- Turns the steering gear of a small floor robot, at a 4:1 reduction.
- Mating gear: 72 spur teeth, module 2, 20° pressure angle, 14 mm face between heights 202 and 216 mm; teeth 2.99 mm thick at the pitch circle, which is 0.15 mm less than half the pitch; centre distance 90 mm.
- Shaft: 14 mm diameter with a 5 mm feather key. It has a shoulder at height 190 mm and ends at 216 mm, with an M5 thread for a screw and a 20 mm washer.
- Peak torque at this part: 5.3 N m, reversing constantly in small corrections.
- Greased, under a cover.
- Backlash should stay near 0.15 mm.
- Yearly need: 150.

The ratio and the centre distance leave 18 teeth of module 2. At 5.3 N m the tooth force is 5.3 / 0.018 = 294 N, and the bending stress about 294 / (14 × 2 × 0.31) = 34 MPa. Strength isn't the issue; wear is, because the pinion's teeth mesh four times as often as the gear's. I take 42CrMo4, turned, hobbed, broached and blackened.

The teeth are 16 mm wide and overlap the gear by 1 mm at each end, so small errors in height don't cost face width. Below them a plain 28 mm collar reaches down to the shaft's shoulder. It is smaller than the 31 mm root circle, so the hob runs out freely.

At the top the pinion ends at 217 mm, 1 mm past the shaft. The washer therefore clamps the pinion against the shoulder and not the shaft's end. Over the keyway's corners nearly 6 mm of steel remains to the tooth roots.

The pinion's teeth keep the full 3.14 mm at the pitch circle (`BACKLASH = 0` in this program). The gear's teeth are thinned by 0.15 mm, and that alone gives the backlash that is wanted. Thinning the pinion's teeth by as much would leave 0.30 mm, twice what is wanted.

CAD program (CadQuery, mm):

```python
"""Pinion."""

import math
import cadquery as cq

SPINE_TOP = 190
MODULE = 2
PINION_TEETH = 18
BACKLASH = 0  # the mating gear's teeth are thinned for both
GEAR_LOW = 202
PINION_KEY = (5, 20)
PINION_BORE = 14
PINION_TOP = 217
HUB_R = 14


def key_depth(width):
    """DIN 6885: depth in the shaft, depth in the hub."""
    return {3: (1.8, 1.4), 5: (3, 2.3), 6: (3.5, 2.8)}[width]


def teeth(module, count, start, end, backlash=BACKLASH):
    """Involute spur teeth of 20 degrees; one points along +x."""
    pitch = module * count / 2
    base, root, tip = pitch * math.cos(math.radians(20)), pitch - 1.25 * module, pitch + module

    def involute(r):
        a = math.acos(min(base / r, 1))
        return math.tan(a) - a

    def half(r):
        return (math.pi * module / 2 - backlash) / 2 / pitch + involute(pitch) - involute(r)

    def polar(r, a):
        return r * math.cos(a), r * math.sin(a)

    foot = max(base, root + 0.3 * module)
    radii = [foot + (tip - foot) * k / 4 for k in range(5)]
    spread = half(foot) + 0.18 * module / root
    step = 2 * math.pi / count
    outline = cq.Workplane("XY", origin=(0, 0, start)).moveTo(*polar(root, -spread))
    for k in range(count):
        a = k * step
        outline = (
            outline.lineTo(*polar(foot, a - half(foot)))
            .spline([polar(r, a - half(r)) for r in radii[1:]], includeCurrent=True)
            .threePointArc(polar(tip, a), polar(tip, a + half(tip)))
            .spline([polar(r, a + half(r)) for r in radii[-2::-1]], includeCurrent=True)
            .lineTo(*polar(root, a + spread))
        )
        if k < count - 1:
            outline = outline.lineTo(*polar(root, a + step - spread))
    return outline.close().extrude(end - start)


# Hub with the toothed rim on top
pinion = (
    cq.Workplane("XY", origin=(0, 0, SPINE_TOP))
    .circle(HUB_R)
    .extrude(GEAR_LOW - 1 - SPINE_TOP)
    .faces("<Z")
    .chamfer(1)
    .union(teeth(MODULE, PINION_TEETH, GEAR_LOW - 1, PINION_TOP))
)

# Bore, chamfered at the hub end
pinion = (
    pinion.faces("<Z")
    .workplane()
    .hole(PINION_BORE)
    .faces("<Z")
    .edges(cq.selectors.RadiusNthSelector(0))
    .chamfer(0.5)
)

# Hub keyway
keyway = cq.Workplane("XY", origin=(0, 0, SPINE_TOP)).box(
    PINION_BORE / 2 + key_depth(PINION_KEY[0])[1],
    PINION_KEY[0],
    PINION_TOP - SPINE_TOP,
    centered=(False, True, False),
)

result = pinion.cut(keyway)
```
